- Grips the front flange of a 35 x 7.5 mm rail from below, to fix a valve manifold in a cabinet.
- Datum: y from the manifold's front face, z from the panel under the rail.
- Flange: front edge at y = 19.5, free underside back to y = 23, top at z = 7.5, thickness 1 to 1.5 mm.
- An M4 screw at y = 5.8 comes down from above and pulls the jaw up with 1,750 N.
- A steel bar lies over the jaw, underside at z = 7.5, and can take the reaction from y = 2.1 backward.
- The flange needs about 300 N.
- The jaw hangs in a plastic slot 10.8 mm wide whose front wall is at y = 1.7. Fitters reach only the screw's head.
- With the screw a turn loose, the base tilts about 8° around the front flange, front end down, without the jaw striking the panel.
- Needed: 40,000 a year.

The jaw works as a lever. Its heel bears on the bar 3.45 mm in front of the screw, close to the slot's wall, and its toe reaches 2.5 mm under the flange. The screw's 1,750 N becomes 1,750 x 3.45/18.15 = 333 N at the toe. That holds on a 1.5 mm flange. On a 1 mm one the jaw tilts about 1.5° and bears on the heel's rear edge, 3.2 mm from the screw, and on the toe's tip, 18.9 mm behind that edge: 1,750 x 3.2/18.9 = 296 N, within 2% of the 300 N needed. This is why the heel's flat is only 0.5 mm long and ends at y = 2.6. If it ended at y = 3.1, the rear edge would be 2.7 mm from the screw, and the grip on a 1 mm flange only 1,750 x 2.7/18.4 = 257 N, about 14% short.

Bending is worst at the thread: 333 N x 14.7 mm on a section of 6 x 4.05 mm gives about 300 MPa. Plain mild steel yields at about 235 MPa, so I use hardened sintered steel. The side outline presses to shape, and only the M4 hole is drilled and tapped afterward. Its thread is about one diameter long.

Between heel and toe the top lies at least 0.35 mm below the bar. On a 1 mm flange the toe rises 0.5 mm further, and without this gap the jaw would touch the bar in the middle and lose its grip.

The jaw is 10 mm wide in a 10.8 mm slot, so it can't turn with the screw. The underside slopes up 10° toward the heel, to clear the panel as the base tilts.

The part in FreeCAD (millimetres):

```python
"""Front jaw."""

import math

import FreeCAD as App
import Part
from FreeCAD import Vector

RAIL_H = 7.5
RAIL_T = 1.5
FLANGE_Z = RAIL_H - RAIL_T
TILT = math.tan(math.radians(10))
FOOT_HOLE_Y = 5.8
CLAMP_W = 10
JAW_TIP_Y = 22
JAW_Z = 3.1
JAW_HEEL = 3.7
JAW_GAP = 0.35


def outline(points, radius):
    """A closed wire along the points, with its corners rounded."""
    arcs = []
    for i, p in enumerate(points):
        a = (points[i - 1] - p).normalize()
        b = (points[(i + 1) % len(points)] - p).normalize()
        half = a.getAngle(b) / 2
        reach = radius / math.tan(half)
        middle = p + (a + b).normalize() * (radius / math.sin(half) - radius)
        arcs.append(Part.Arc(p + a * reach, middle, p + b * reach))
    edges = []
    for i, arc in enumerate(arcs):
        edges.append(Part.LineSegment(arcs[i - 1].EndPoint, arc.StartPoint).toShape())
        edges.append(arc.toShape())
    return Part.Wire(edges)


def jaw_outline():
    """A strap from its toe, under the flange, to its heel beyond the screw."""
    tip, screw, base, top = JAW_TIP_Y, FOOT_HOLE_Y, JAW_Z, RAIL_H - JAW_GAP
    heel = screw - JAW_HEEL
    points = [(tip - 3, base), (tip, FLANGE_Z - 1.6), (tip, FLANGE_Z - 0.3), (tip - 0.5, FLANGE_Z), (tip - 4, FLANGE_Z),
              (screw + 6, top), (heel + 1.5, top), (heel + 0.5, RAIL_H), (heel, RAIL_H),
              (heel, base + JAW_HEEL * TILT), (screw, base)]
    return outline([Vector(-CLAMP_W / 2, y, z) for y, z in points], radius=0.2)


jaw = Part.Face(jaw_outline()).extrude(Vector(CLAMP_W, 0, 0))
hole = Part.makeCylinder(2, RAIL_H, Vector(0, FOOT_HOLE_Y, 0))  # M4

result = jaw.cut(hole)
Part.show(result)
```
